Please design the push button on top of our cleaning robot. One button works two switches: pressed at either end, it works that end's switch.

Heights are below the top face of the panel, and lengths run from the button's centre.
- Panel: 2.5 mm thick, with a round-ended opening of 47.6 x 17.6 mm. The button lies flush and must not come out.
- Deck: upper face at 7.8 mm, 2.6 mm thick, with a 4 mm hole at 11.5 mm to each side along the length.
- Switch plungers: under those holes, tops at 13.4 mm, travel 0.35 mm. They must be free at rest.
- Return spring: stands on the deck at the centre, 5 mm outside, 4.2 mm inside, 6.2 mm high as fitted, 1 N.
- A sliding part comes within 24.5 mm of the centre at one end, deeper than 5.5 mm.

Fingers press with a few newtons. 60,000 a year.

The button must stay captive, rock toward either end and reach switches far below it. I mould it in one piece in PC, which takes a polished face and bears knocks.

The body is 47 x 17 mm, which leaves 0.3 mm all round in the opening. A flange 1.7 mm wide and 1.4 mm thick lies under the panel. The spring holds it there, and it is also the edge on which the button rocks.

Two pegs, 3 mm at the tip, pass through the deck's 4 mm holes and end 0.5 mm above the plungers. With the switch's 0.35 mm, the travel is 0.85 mm. The skirt ends 1.45 mm over the deck, so 0.6 mm remain when the button is pressed flat. Pressed at one end, it rocks and that end of the skirt sinks about 1.1 mm, which leaves just over 0.3 mm. Either way the switches, not the deck, end the stroke.

The inside is hollow, with a roof of 1.6 mm and walls of 1.5 mm, so that the visible face sinks little. A 3.2 mm stud centres the spring. Solid, the stud and the pegs would be about 3.2 mm thick at the roof, twice its thickness, and sink marks would show on the polished face. So all three are crosses, with blades 0.9 mm thick at the roof, little over half its thickness.

The part in CadQuery (millimetres):

```python
"""Button, centred on x = y = 0 with its length along y. Heights are over the floor: the panel's top face is at 80."""

import cadquery as cq

SIDES = (1, -1)  # the button's two ends
DRAFT = 1.0
LOW_DRAFT = 0.6
DECK = 72.2
DISC_UNDER = 77.5
TOP = 80
BUTTON_Y, BUTTON_L, BUTTON_W = -113.5, 47, 17
KEYS = [(0, BUTTON_Y + s * 11.5) for s in SIDES]
KEY_H = 5
KEY_TRAVEL = 0.35
KEY_GAP = 0.5
BUTTON_TRAVEL = KEY_GAP + KEY_TRAVEL
BOARD_T = 1.6
BOARD_Z = 60


def prism(length, width, z0, z1, draft=0, turn=90, at=((0, 0),)):
    """The slot at z0, drawn to z1 and narrowing by the draft on the way."""
    return (
        cq.Workplane("XY", origin=(0, 0, z0))
        .pushPoints(list(at))
        .slot2D(length, width, turn)
        .extrude(z1 - z0, taper=draft)
    )


def make_button():
    foot = DECK + BUTTON_TRAVEL + 0.6
    button = (
        prism(BUTTON_L, BUTTON_W, DISC_UNDER, TOP)
        .union(prism(BUTTON_L + 3.4, BUTTON_W + 3.4, DISC_UNDER, DISC_UNDER - 1.4))
        .union(prism(BUTTON_L, BUTTON_W, DISC_UNDER, foot, DRAFT))
        .cut(prism(BUTTON_L - 3, BUTTON_W - 3, foot, TOP - 1.6, DRAFT))
    )
    # pegs and stud are crosses, with blades 0.9 thick at the roof, against sink marks on the polished face
    pegs = [(x, y - BUTTON_Y) for x, y in KEYS]
    tip = BOARD_Z + BOARD_T + KEY_H + KEY_GAP
    for turn in (0, 90):
        button = button.union(prism(3, 0.66, tip, TOP - 1, -LOW_DRAFT, turn, pegs))  # sizes at the tip
        button = button.union(prism(3.2, 0.9, TOP - 1, TOP - 4.4, LOW_DRAFT, turn))
    return button


result = make_button()
```
